The bottom lid of a pool cleaner is held by two sliding latches, and this part keeps one of them, with its spring, against the lid's underside. Measure from the axis of a 2.9 mm screw in the lid, x toward the lid's edge, and down from the underside. The latch is 21 wide and 6.4 deep; shut, it spans x = 16 to 46.5 and it slides back 11. Its thumb pad, 15 wide at x = 26 to 44, goes 2 deeper and must stay in reach. The spring, 5 in diameter, starts at x = 5 and pushes with up to 8 N. The latch's tongue hooks over a wire loop 20.5 wide at x = 49, which reaches 8.9 down and which passing objects must not catch. The lid has 2.5 mm holes at x = 40, 12.1 to each side. The pool's floor is 15 below, and 60,000 are needed each year.

The lid's weight goes from the lid through the latch into the wire, so this housing carries little more than the spring and a thumb. ABS is enough, injection-moulded and parted at the face that lies on the lid.

It is a shallow tray 28 mm wide and 8.7 deep, which leaves 6.3 mm above the pool's floor. A pocket 21.4 wide guides the latch. A window in its 2.2 mm floor shows the thumb pad and is 11.5 longer than the pad needs, so the latch can make its full stroke. Two small ribs keep the thin spring from buckling.

One screw holds the rear end, its head sunk well below the surface. At the front two 2.4 mm pegs enter the lid's holes and stop the tray from turning, so no second screw is needed.

Two arms run on past the wire loop, one on each side, to shield it. The wire reaches 8.9 mm down, so arms only as deep as the tray would leave it 0.2 mm proud. They are therefore 9.4 mm deep, 0.5 more than the wire, which still leaves 5.6 mm above the pool's floor.

The part in build123d (millimetres):

```python
"""Latch retainer, as it hangs under the lid: the screw's axis is at x = 100, y = 0, the lid's underside at z = 15, and z points up from the pool's floor."""

import functools
import math
from build123d import *

WALL = 2.5
DRAFT = 1.0
END_X = 153
BAY_X = END_X - WALL
LOOP_WIRE = 2.5
LOOP_LOW = 7.35
LOOP_X = BAY_X - LOOP_WIRE / 2
LID_Z = 15
LID_X = 161
LID_FACE = LID_Z + WALL
LATCH_TRAVEL, LATCH_SEAT_X, LATCH_SCREW_X, LATCH_PEGS = 11, 105, 100, [(140, -12.1), (140, 12.1)]
LATCH_LOW, LATCH_Y = LOOP_LOW + LOOP_WIRE / 2, 10.5


def spot(axis, u, v, w):
    """The point at (u, v) of a sketch that is square to the axis, w along it."""
    return Vector({"x": (w, u, v), "y": (u, w, v), "z": (u, v, w)}[axis])


def outline(axis, w, corners, grow=0):
    """A closed sketch through corners (u, v, radius), moved outward by grow."""
    points = [Vector(c[0], c[1]) for c in corners]
    sense = math.copysign(1, sum(a.cross(b).Z for a, b in zip(points, points[1:] + points[:1])))
    runs = []
    for k, corner in enumerate(corners):
        into, out = (points[k] - points[k - 1]).normalized(), (points[(k + 1) % len(points)] - points[k]).normalized()
        turn = math.atan2(into.cross(out).Z, into.dot(out))
        normal = Vector(into.Y + out.Y, -into.X - out.X).normalized() * sense
        tip = points[k] + normal * (grow / math.cos(turn / 2))
        convex = math.copysign(1, turn * sense)
        radius = max(corner[2] + grow * convex, 0.3) if len(corner) > 2 and corner[2] else 0
        leg = radius * abs(math.tan(turn / 2))
        run = [tip - into * leg, tip - normal * (convex * radius * (1 / math.cos(turn / 2) - 1)), tip + out * leg] if radius else [tip]
        runs.append([spot(axis, p.X, p.Y, w) for p in run])
    edges = []
    for run, following in zip(runs, runs[1:] + runs[:1]):
        if len(run) == 3:
            edges.append(Edge.make_three_point_arc(*run))
        if (following[0] - run[-1]).length > 1e-6:
            edges.append(Edge.make_line(run[-1], following[0]))
    return Wire(edges)


def rect(u0, u1, v0, v1, radius=0):
    return [(u0, v0, radius), (u1, v0, radius), (u1, v1, radius), (u0, v1, radius)]


def lean(length, draft=DRAFT):
    return abs(length) * math.tan(math.radians(draft))


def prism(axis, start, end, corners, draft=0, grow=0):
    """The outline extruded along the axis; a positive draft narrows it toward the end."""
    if not draft:
        return Solid.extrude(Face(outline(axis, start, corners, grow)), spot(axis, 0, 0, end - start))
    return Solid.make_loft([outline(axis, start, corners, grow), outline(axis, end, corners, grow - lean(end - start, draft))], ruled=True)


def rod(axis, start, end, at, d, draft=0):
    plane, length = Plane(spot(axis, *at, start), z_dir=spot(axis, 0, 0, end - start)), abs(end - start)
    return Solid.make_cone(d / 2, d / 2 - lean(length, draft), length, plane) if draft else Solid.make_cylinder(d / 2, length, plane)


def pad(axis, start, end, *outlines, draft=0, grow=0, mode=Mode.ADD):
    add([prism(axis, start, end, corners, draft, grow) for corners in outlines], mode=mode)


def boss(axis, start, end, places, d, draft=0, mode=Mode.ADD):
    add([rod(axis, start, end, at, d, draft) for at in places], mode=mode)


pocket = functools.partial(pad, mode=Mode.SUBTRACT)
bore = functools.partial(boss, mode=Mode.SUBTRACT)
LATCH_NOSE_X, THUMB = LOOP_X - 2.75, (126, 144)

low, screw = LATCH_LOW - 2.3, [(LATCH_SCREW_X, 0)]
with BuildPart() as retainer:
    pad("z", LID_Z, low, rect(LATCH_SCREW_X - 5.5, LATCH_NOSE_X + 0.6, -14, 14, 2), draft=DRAFT)
    pad("z", LID_Z, LOOP_LOW - LOOP_WIRE / 2 - 0.5, *[rect(LATCH_NOSE_X - 3, LID_X - 1, v * 11.6, v * 14) for v in (-1, 1)], draft=DRAFT)  # they shield the loop, 0.5 deeper than its wire
    pocket("z", LATCH_LOW - 0.1, LID_Z, rect(LATCH_SEAT_X, 160, -LATCH_Y - 0.2, LATCH_Y + 0.2), *[rect(LATCH_SCREW_X - 3.5, LATCH_SEAT_X - 2, v * 5.2, v * 11.5, 1) for v in (-1, 1)], draft=-DRAFT)
    pocket("z", low, LATCH_LOW, rect(THUMB[0] - LATCH_TRAVEL - 0.5, THUMB[1], -7.8, 7.8, 0.8))
    pad("z", LATCH_LOW - 0.5, LID_Z - 0.3, *[rect(LATCH_SEAT_X - 1, THUMB[0] - LATCH_TRAVEL - 0.6, v * 2.75, v * 3.95) for v in (-1, 1)], draft=DRAFT)  # they guide the spring
    bore("z", LID_Z - WALL, low, screw, 6.2, draft=-DRAFT)
    bore("z", LID_Z - WALL, LID_Z, screw, 3.2)
    boss("z", LID_Z, LID_FACE - 0.1, LATCH_PEGS, 2.4)

result = retainer.part
```
